This covering makes the wedge of a DN50 water valve tight at 16 bar from either side, and keeps water off its iron core. From the crossing of bore and stem axes, shut: the body's coated seats lie 18.25 mm out on each side, leaning out 6° upward, with their bore edge rounded at 2 mm; the floor's radius is 24.75 mm. Seals need about 25 to 30% squeeze.

The iron has faces 15 mm out with the same lean, a floor radius of 21.5, a disc radius of 29, a 24 mm stem passage and a window of 43 x 26.5 mm. The window takes a loose nut 38 x 22 mm, which presses with up to 13 kN; the passage takes an 18 mm stem. Nylon guides, 14 mm thick, stand on both edges and must be gripped at their rims. After 53 mm of lift the wedge's top stops against a roof 123 mm above the axis. Drinking water and sewage to 60 °C; 5,000 a year.

EPDM stands up to hot and treated water, and vulcanising it onto the primed core leaves no gap for water to creep into. The mould halves close on the nylon guides, so no locating pin leaves a hole in the skin.

Each side has a ring 4.5 mm thick on the seat that runs into a lip on the floor, one unbroken line. The ring stands 19.5 mm out and the lip has a radius of 26 mm, so both are squeezed 1.25 mm, or 28%. Ring edges are rounded at 1 mm to slide onto the seats.

Elsewhere 2 to 2.5 mm is enough to protect the iron. Inside the ring the face is set back 2 mm, and so is the edge between the two lips, which keeps the squeezing force down. The lining leaves a 20 mm passage and a 39 x 22.5 mm window, so nut and wedge can shift a little without bending the stem. The flat top is the open stop.

CAD program (CadQuery, mm):

```python
"""Wedge rubber."""

import cadquery as cq
from math import cos, radians, sin, tan

LENGTH = 150
BORE_D = 50
DRAFT = 1.2
JOINT = 98
CHEST_X = 46.5
SEAT_Y, SEAT_SLOPE, FLANK = 18.5, 6, 40  # half the gap between the seats at the axis, in bare iron (their coat takes 0.25 a side), and two angles
ROOM_Y = 24
SQUEEZE, SKIN, SEAL_T, SEAL_R = 1, 2, 4.5, 1  # rubber: pressed in (reckoned from bare iron; the coat adds 0.25), all over, at the seals, their edges
DISC_R, PANEL_R, LIP_Y, PASSAGE_D, TUBE_D = 31, 23, 9, 20, 36
SHOE_X, SHOE_Z, SHOE_T, SHOE_WALL, SHOE_DRAFT = (29, 39), (1, 51), 14, 2.5, 0.6  # nylon guide shoes
CAGE_X, CAGE_Y, CAGE_Z, CAGE_R, CAGE_EDGE = 31.5, 17, (-9.5, 70), 10, 4  # the frame round the nut, whose rubber top is the open stop
NUT_X = 19
NUT_Z = 33
NUT_H = 22
NUT_PLAY = 0.5


def rise(run, angle):
    return run * tan(radians(angle))


def between_seats(grow):
    """The taper between the two seats, grown on both faces."""
    side = [(SEAT_Y + grow + rise(z, SEAT_SLOPE), z) for z in (-BORE_D, 2 * JOINT)]
    points = side + [(-y, z) for y, z in side[::-1]]
    return cq.Workplane("YZ").polyline(points).close().extrude(LENGTH, both=True)


def wedge_outline(floor, disc, knee_r=4):
    """Seen along the bore: a floor of radius floor, two flanks that leave it on a tangent, upright sides, a round top."""
    s, c = sin(radians(FLANK)), cos(radians(FLANK))
    knee = (disc * s - floor) / c
    t = knee_r * tan(radians(90 - FLANK) / 2)  # from the knee's corner to the ends of its round
    return (
        cq.Workplane("XZ")
        .moveTo(-floor * s, -floor * c)
        .threePointArc((0, -floor), (floor * s, -floor * c))
        .lineTo(disc - t * c, knee - t * s)
        .tangentArcPoint((disc, knee + t), relative=False)
        .lineTo(disc, 0)
        .threePointArc((0, disc), (-disc, 0))
        .lineTo(-disc, knee + t)
        .tangentArcPoint((-disc + t * c, knee - t * s), relative=False)
        .close()
    )


def tongue(inset):
    """A guide on the wedge's +x edge: the outside of its shoe or, inset by the shoe's wall, the iron in it."""
    (root, tip), (low, top) = SHOE_X, SHOE_Z
    return (
        cq.Workplane("YZ", origin=(root - inset, 0, (low + top) / 2))
        .rect(SHOE_T - 2 * inset, top - low - 2 * inset)
        .extrude(tip - root, taper=SHOE_DRAFT)
        .faces(">X")
        .edges("|Y")
        .fillet(5 - inset)
        .edges()
        .filter(lambda e: e.Center().x > root + 1 and abs(e.Center().y) > 1)
        .fillet(1)
    )


def on_both_edges(part):
    return part.union(part.rotate((0, 0, 0), (0, 0, 1), 180))


def cage(inset, draft=0):
    """The frame round the nut: the outside of the rubber or, inset by the skin, the iron in it."""
    low, top = CAGE_Z
    outline = (
        cq.Sketch()
        .rect(2 * (CAGE_X - inset), top - low - 2 * inset)
        .vertices()
        .fillet(CAGE_R - inset)
    )
    return (
        cq.Workplane("XZ", origin=(0, 0, (low + top) / 2))
        .placeSketch(outline)
        .extrude(CAGE_Y - inset, both=True, taper=draft)
        .faces("|Y")
        .edges()
        .fillet(CAGE_EDGE - inset)
    )


def wedge_iron():
    """The wedge's casting before its passage and window are cored out."""
    tube_r = TUBE_D / 2 - SKIN
    room = between_seats(SQUEEZE - SEAL_T).union(cq.Workplane().cylinder(LENGTH, tube_r))
    return (
        wedge_outline(BORE_D / 2 + SQUEEZE - SEAL_T, DISC_R - SKIN)
        .extrude(ROOM_Y, both=True, taper=DRAFT)
        .intersect(room)
        .union(cq.Workplane().circle(tube_r).extrude(CAGE_Z[1] - SKIN - 0.5))  # the tube rises through the cage
        .union(cage(SKIN, DRAFT))
        .union(on_both_edges(tongue(SHOE_WALL)))
    )


def wedge_hollow(grow, half):
    """The nut's window and the stem's passage. The bridge over the window takes the opening pull on the nut's whole top."""
    window = (
        cq.Sketch()
        .rect(2 * (NUT_X + NUT_PLAY + grow), NUT_H + NUT_PLAY + 2 * grow)
        .vertices()
        .fillet(1 + grow)
    )
    passage = (
        cq.Workplane("XY", origin=(0, 0, -NUT_Z))
        .circle(PASSAGE_D / 2 + grow)
        .extrude(NUT_Z + CAGE_Z[1] + half / 2)
    )
    return (
        cq.Workplane("XZ", origin=(0, 0, NUT_Z + (NUT_H + NUT_PLAY) / 2))
        .placeSketch(window)
        .extrude(half, both=True)
        .union(passage)
    )


def make_wedge_core():
    return wedge_iron().cut(wedge_hollow(SKIN, ROOM_Y))


def make_guide_shoe():
    """A closed nylon cap on each iron tongue. The rubber's mould holds the core by the two shoes, so no pin pierces the skin."""
    return tongue(0).cut(tongue(SHOE_WALL)).cut(cage(SKIN, DRAFT))


def wedge_outside():
    """Two sealing faces, each a ring on the seat and a lip on the floor; the edge between the lips is set back."""
    floor = BORE_D / 2 + SQUEEZE
    panels = (
        cq.Workplane("XZ")
        .circle(PANEL_R)
        .extrude(ROOM_Y, both=True)
        .cut(between_seats(SQUEEZE - SKIN))
    )
    faces = (
        wedge_outline(floor, DISC_R)
        .extrude(ROOM_Y, both=True)
        .intersect(between_seats(SQUEEZE))
        .cut(panels)
        .faces()
        .filter(lambda f: len(f.innerWires()) > 0)
        .edges()
        .fillet(SEAL_R)
    )
    set_back = (
        cq.Workplane("XZ", origin=(0, 0, -CHEST_X))
        .rect(2 * CHEST_X, 2 * CHEST_X)
        .extrude(LIP_Y, both=True)
        .cut(wedge_outline(floor - SKIN, DISC_R + 1).extrude(ROOM_Y, both=True))
    )
    return (
        wedge_outline(floor, DISC_R)
        .extrude(ROOM_Y, both=True)
        .intersect(cq.Workplane().cylinder(LENGTH, TUBE_D / 2))
        .union(cq.Workplane().circle(TUBE_D / 2).extrude(CAGE_Z[1]))
        .union(faces)
        .cut(set_back)
        .union(cage(0))
        .cut(wedge_hollow(0, ROOM_Y))
    )


result = wedge_outside().cut(make_wedge_core()).cut(on_both_edges(make_guide_shoe()))
```
